Please design the service door of a rental robot's steel hood. Fitters reach the electrics and swap batteries through it, and hirers will lean on it.

Datum: the hinge-side edge of the opening and the hood's outer face. The opening is 420 mm wide and 350 high, and the door must lie flush in it.
- Hinge: two 5 mm pins on one upright axis, 17.5 mm in from the edge and 9 mm behind the outer face. They stand out of fixed blocks whose faces are 347 mm apart, and reach 8 mm past them. They are pressed in last, from inside the door. A 1 mm washer goes on the lower pin.
- Catch: a push-to-open magnet of 25 N at mid-height, 394 mm from the datum edge, its face 1.5 mm behind the outer face.
- Cables run 26 mm behind the outer face. Two thin ones for the light dip to 19 mm at the right door's lower edge, 354 mm from the datum edge.

It should open past 120°. Two doors a robot, 200 a year. Behind the left one is the button that releases the arm's brakes when someone is caught, so the doors must open by hand, without a tool.

The catch is a magnet, so the door is steel: 1.5 mm DC01, whose inner face then meets the catch just when the door is flush. A flat sheet of this size would flex when leant on. Four flanges folded back make a stiff tray, 16 mm deep, that when shut leaves 10 mm to most cables and 3 mm to the two thin ones.

The tray measures 415 × 345 mm, which gives a gap of 2.5 mm all round. The hinge eyes, 5.4 mm, are in the top and bottom flanges, so no hinge shows outside. They sit 15 mm from the edge. The farthest corner sweeps 16.6 mm about the pin, and the opening's edge is 17.5 away, so the door turns without touching the hood. But that corner also swings inward, to 9 + 16.6 = 25.6 mm behind the outer face, and passes the cables with only 0.4 mm to spare, so its cut edge would chafe them. The wiring's designer is therefore asked to tie the cables back to at least 32 mm wherever they run within 40 mm of the datum edge, and the two thin ones to 26 mm. That gives the corner 6.4 mm, and the shut tray 10 mm to the thin ones too.

Notches of 4 mm at the corners keep the folds from running into each other, and no corner needs welding. Laser and press brake make it with standard tools.

A push-to-open catch also lets go when a hirer leans on the free side, and the door then stands ajar in front of the electrics. The hood's designer is therefore asked for a plain magnet instead, of the same 25 N and with its face in the same place. A push then no longer opens the door, so a polyester strap, 30 mm wide and 1 mm thick, is glued to the outside of the free side's flange at mid-height. It is led out through the 2.5 mm gap and stands out 40 mm, where a hand can pull it. At that edge the magnet yields to 25 × 376.5 / 400 = 24 N, which puts only 0.07 N/mm² on the 30 × 12 mm of glue. The strap is a piece of its own, 55 mm of bought webbing that is glued on after painting, so the model below is of the steel door alone.

The model, in build123d:

```python
"""Door. A tray: its face on z = 0, four flanges folded up. The pull strap is glued on after painting.

The origin is the middle of the outer face, and z runs into the hood; the brief's datum edge lies at x = -210.
DOOR_X and DOOR_Z are the opening's edges in the robot's own axes.
"""

from math import cos, radians, sin
from types import SimpleNamespace
from build123d import *

SKIN = 1.5
DOOR_X, DOOR_Z, DOOR_GAP = (-244, 176), (200, 550), 2.5
DOOR_DEEP = 16
DOOR_EYE = 5.4


def polar(r, angle):
    return r * cos(radians(angle)), r * sin(radians(angle))


DOWN = (Align.CENTER, Align.CENTER, Align.MAX)


def bore(d, depth):
    Cylinder(d / 2, depth, align=DOWN, mode=Mode.SUBTRACT)


def sheet(start, heading, runs, t):
    """A bent sheet seen along its bends. Runs of its right face: lengths, and (angle, radius) turns, positive to the left."""
    return SimpleNamespace(start=start, heading=heading, runs=runs, t=t)


def run_length(run):
    return abs(radians(run[0])) * run[1] if isinstance(run, tuple) else run


def girth(path):
    return sum(map(run_length, path.runs))


def along(path, s, inset=0):
    """The point and the heading s along a sheet's right face, inset toward its left."""
    (x, y), heading = path.start, path.heading
    for run in path.runs:
        step = min(max(s, 0), run_length(run))
        turn = run[0] * step / run_length(run) if isinstance(run, tuple) else 0
        dx, dy = polar(2 * run[1] * sin(radians(abs(turn) / 2)) if turn else step, heading + turn / 2)
        x, y, heading, s = x + dx, y + dy, heading + turn, s - step
    dx, dy = polar(inset, heading + 90)
    return (x + dx, y + dy), heading


def trace(path, inset, first=0, last=None):
    """Draws the line that runs inset from a sheet's right face."""
    s, last = 0, girth(path) if last is None else last
    for run in path.runs:
        a, b, s = max(s, first), min(s + run_length(run), last), s + run_length(run)
        if b - a > 1e-6:
            points = [along(path, at, inset)[0] for at in (a, (a + b) / 2, b)]
            ThreePointArc(*points) if isinstance(run, tuple) else Line(points[0], points[2])


def band(path, insets=None, first=0, last=None, z=0):
    """The section of a bent sheet, or of a stretch beside it."""
    insets, last = insets or (0, path.t), girth(path) if last is None else last
    with BuildSketch(Plane.XY.offset(z)) as strip:
        with BuildLine():
            for inset in insets:
                trace(path, inset, first, last)
            for s in (first, last):
                Line(*[along(path, s, inset)[0] for inset in insets])
        make_face()
    return strip.sketch


DOOR_W, DOOR_H = DOOR_X[1] - DOOR_X[0] - 2 * DOOR_GAP, DOOR_Z[1] - DOOR_Z[0] - 2 * DOOR_GAP
DOOR_HINGE, DOOR_RELIEF = (15 - DOOR_W / 2, 9), 4  # from the middle of its face

with BuildPart() as door:
    for plane, wide, long in ((Plane.XZ, DOOR_W, DOOR_H), (Plane.YZ, DOOR_H, DOOR_W)):
        leg = DOOR_DEEP - 2 * SKIN
        fold = sheet((-wide / 2, DOOR_DEEP), 270, [leg, (90, 2 * SKIN), wide - 4 * SKIN, (90, 2 * SKIN), leg], SKIN)
        extrude(plane * band(fold), long / 2 - DOOR_RELIEF, both=True)
    for way in (-1, 1):
        with Locations(Plane((DOOR_HINGE[0], way * DOOR_H / 2, DOOR_HINGE[1]), z_dir=(0, way, 0))):
            bore(DOOR_EYE, SKIN)

result = door.part
```
